Bumper for one corner of a 92 g quadcopter. It keeps the blades off walls; it isn't a finger guard. Push it level with 4 N at the rim and it must not rise into the blades.

Origin on the rotor axis at the shell's seam, x outward, z up. The propeller is 120 mm across, and its tips' underside is at z = 28. The foot sits on the pod's top at z = 7, which is 13 mm in radius, flat to 12 mm inside its rounded edge, and free for x above 3.3 mm, outside a cone of 6.5 mm radius. There is a boss for a 1.7 x 6 mm tapping screw at x = 9.2, and two 1.75 mm holes at x = 7.6, y = ±6.4. Stay within 85 mm of the axis so that the craft fits its box. It should survive many knocks. 400,000 a year.

The rail runs 69 to 72 mm from the axis, at least 7 mm clear of the tips, and spans some 120 degrees. It lies below the disc, so two spokes rise outward to it from the foot. That slope is the weak point: a level push bends them upward.

Stiffness against this grows with depth cubed. The spokes are therefore up to 3 mm deep and the rail 1.8 mm, a ratio of up to 4.6 in stiffness. I estimate folding at about 5 N, still to be tested. Each spoke is 4.4 mm wide at its root and forks into two 2.1 mm branches that hold the rail at its corners. Balls of 4.6 mm blunt the rail's ends.

The foot is a curved plate 3.1 mm thick. One sunk screw holds it, and two 1.6 mm pegs stop it turning. Moulded PP flexes and recovers after knocks. All rods lie in one shallow dish, so the mould parts through their middle and needs no slides.

The model, in FreeCAD:

```python
"""Guard."""

import math
import FreeCAD as App
import Part
from FreeCAD import Vector

DRAFT = 1
POD_R = 13.2
POD_TOP = 7
PROP_TOP = 31
GUARD_RAIL = ((69.5, 20.5), (49.5, 49.5), (34, 60.5))  # two corners and the ball
GUARD_KNEES = ((51.5, 24.2), (45.6, 30.4))
GUARD_ROOT, GUARD_SPLIT = (5.4, 10.2), 0.4
GUARD_DISH = ((2, 8.5, 2.7), (16, 8.5, 2.8), (30, 8.4, 3), (44, 9.9, 2.7), (58, 13.3, 2.1), (72, 19.6, 1.8), (86, 28, 1.8))  # r, z of the rods' middle, and their depth
GUARD_LIFT = 2.6  # the rail's ends turn up
RAIL_W, BRANCH_W, SPOKE_W, ROD_EDGE, BALL_D = 2.5, 2.1, 4.4, 0.5, 4.6
GUARD_SEAT_X, GUARD_SEAT_R, GUARD_FOOT_T = 3.3, 6.5, 3.1
GUARD_SCREW_X, GUARD_PEG = 9.2, (7.6, 6.4, 1.6)
SCREW_HOLE = 1.9
WELL_D = 3.7
PLATE_T = 1.1


def turned(angle):
    return Vector(math.cos(math.radians(angle)), math.sin(math.radians(angle)))


def spline(points, parameters):
    curve = Part.BSplineCurve()
    curve.interpolate(Points=points, Parameters=[float(t) for t in parameters])
    return curve


def prism(points):
    """A closed outline, extruded up from the seam."""
    return Part.Face(Part.makePolygon(points + points[:1])).extrude(Vector(0, 0, PROP_TOP))


def post(d, root, tip, x=0, y=0):
    """A round boss or core pin, d across at its tip and wider by the draft toward its root."""
    height = abs(tip - root)
    return Part.makeCone(d / 2 + height * math.tan(math.radians(DRAFT)), d / 2, height, Vector(x, y, root), Vector(0, 0, tip - root))


def peg(d, root, tip, x=0, y=0):
    """A post with a lead-in at its tip."""
    pin = post(d, root, tip, x, y)
    return pin.makeChamfer(0.3, [e for e in pin.Edges if abs(e.CenterOfMass.z - tip) < 0.01])


def guard_height(x, y):
    """The middle of the guard's rods above the seam."""
    r, angle = math.hypot(x, y), abs(math.degrees(math.atan2(y, x)))
    line = spline([Vector(*p[:2]) for p in GUARD_DISH], [p[0] for p in GUARD_DISH])
    corner, ball = (math.degrees(math.atan2(p[1], p[0])) for p in GUARD_RAIL[1:])
    return line.value(r).y + GUARD_LIFT * (max(angle - corner + 10, 0) / (ball - corner + 10)) ** 2 * (r / math.hypot(*GUARD_RAIL[2])) ** 2


def guard_dish():
    """The shallow dish in which the rods lie. The spokes are deeper than the rail."""
    sections = []
    for angle in range(-80, 81, 10):
        line = [turned(angle) * r for r, *_ in GUARD_DISH]
        line = [Vector(p.x, p.y, guard_height(p.x, p.y)) for p in line]
        upper, lower = ([p + Vector(0, 0, side * row[2] / 2) for p, row in zip(line, GUARD_DISH)] for side in (1, -1))
        curves = [spline(points, range(len(line))).toShape() for points in (upper, lower)]
        sections.append(Part.Wire([curves[0], Part.makeLine(upper[-1], lower[-1]), curves[1], Part.makeLine(lower[0], upper[0])]))
    return Part.makeLoft(sections, True, False, False, 8)


def beside(path):
    """The outline that runs on the left of a closed path of (point, width of the rod that starts there), with mitred corners."""
    corners = []
    for (a, before), (b, after), (c, _) in zip(path[-1:] + path, path, path[1:] + path[:1]):
        m, n = (Vector(p.y - q.y, q.x - p.x).normalize() for p, q in ((a, b), (b, c)))
        sine = m.x * n.y - m.y * n.x
        corners.append(b + Vector(before * n.y - after * m.y, after * m.x - before * n.x) / (2 * sine))
    return corners


def guard_rods():
    """Two spokes, each split into a Y, and the faceted rail between the balls."""
    root = Vector(*GUARD_ROOT)
    near, far = (Vector(*p) for p in GUARD_KNEES)
    first, second, ball = (Vector(*p) for p in GUARD_RAIL)
    along = (near + far) / 2 - root
    fork, across = root + along * GUARD_SPLIT, Vector(-along.y, along.x).normalize() * ((SPOKE_W - BRANCH_W) / 2)
    tip = turned(90 + math.degrees(math.atan2((ball - second).y, (ball - second).x))) * 0.01
    inner = [first, near, fork - across * 1.25, root - across, root + across, fork + across * 1.25, far, second, ball + tip, ball - tip, second, first]
    widths = [BRANCH_W] * 10 + [RAIL_W] * 2
    half = list(zip(inner, widths))
    other = [(Vector(p.x, -p.y), w) for p, w in zip(inner[::-1], widths[-2::-1] + [RAIL_W])]
    window = beside([(fork - across * 1.25, BRANCH_W), (near, BRANCH_W), (first, RAIL_W), (second, BRANCH_W), (far, BRANCH_W), (fork + across * 1.25, 0)])
    frame = prism(beside(half + other)[::-1])
    frame = frame.cut([prism(window), prism([Vector(p.x, -p.y) for p in window[::-1]])])
    frame = frame.common(guard_dish())
    top_and_bottom = sorted(frame.Faces, key=lambda f: f.Area)[-2:]
    return frame.makeFillet(ROD_EDGE, [e for f in top_and_bottom for e in f.Edges])


ball = Vector(*GUARD_RAIL[2], guard_height(*GUARD_RAIL[2]))

# The foot, a part of a ring
x, outer_r, inner_r = GUARD_SEAT_X + 0.15, POD_R - 0.1, GUARD_SEAT_R + 0.15
outer_y, inner_y = math.sqrt(outer_r**2 - x**2), math.sqrt(inner_r**2 - x**2)
a, b = Vector(x, -outer_y, POD_TOP), Vector(x, outer_y, POD_TOP)
c, d = Vector(x, inner_y, POD_TOP), Vector(x, -inner_y, POD_TOP)
profile = Part.Wire([
    Part.Arc(a, Vector(outer_r, 0, POD_TOP), b).toShape(),
    Part.makeLine(b, c),
    Part.Arc(c, Vector(inner_r, 0, POD_TOP), d).toShape(),
    Part.makeLine(d, a),
])
foot = Part.Face(profile).extrude(Vector(0, 0, GUARD_FOOT_T))
foot = foot.makeFillet(0.4, [e for e in foot.Edges if e.CenterOfMass.z > POD_TOP + GUARD_FOOT_T - 0.01])

balls = [Part.makeSphere(BALL_D / 2, Vector(ball.x, s * ball.y, ball.z)) for s in (1, -1)]
pegs = [peg(GUARD_PEG[2], POD_TOP, POD_TOP - 1.6, GUARD_PEG[0], s * GUARD_PEG[1]) for s in (1, -1)]
guard = foot.fuse([guard_rods()] + balls + pegs).removeSplitter()

# The screw's hole and the well for its head
hole = Part.makeCylinder(SCREW_HOLE / 2, GUARD_FOOT_T, Vector(GUARD_SCREW_X, 0, POD_TOP))
well = Part.makeCylinder(WELL_D / 2, GUARD_FOOT_T, Vector(GUARD_SCREW_X, 0, POD_TOP + PLATE_T))
guard = guard.cut([hole, well])

result = guard
Part.show(result)
```
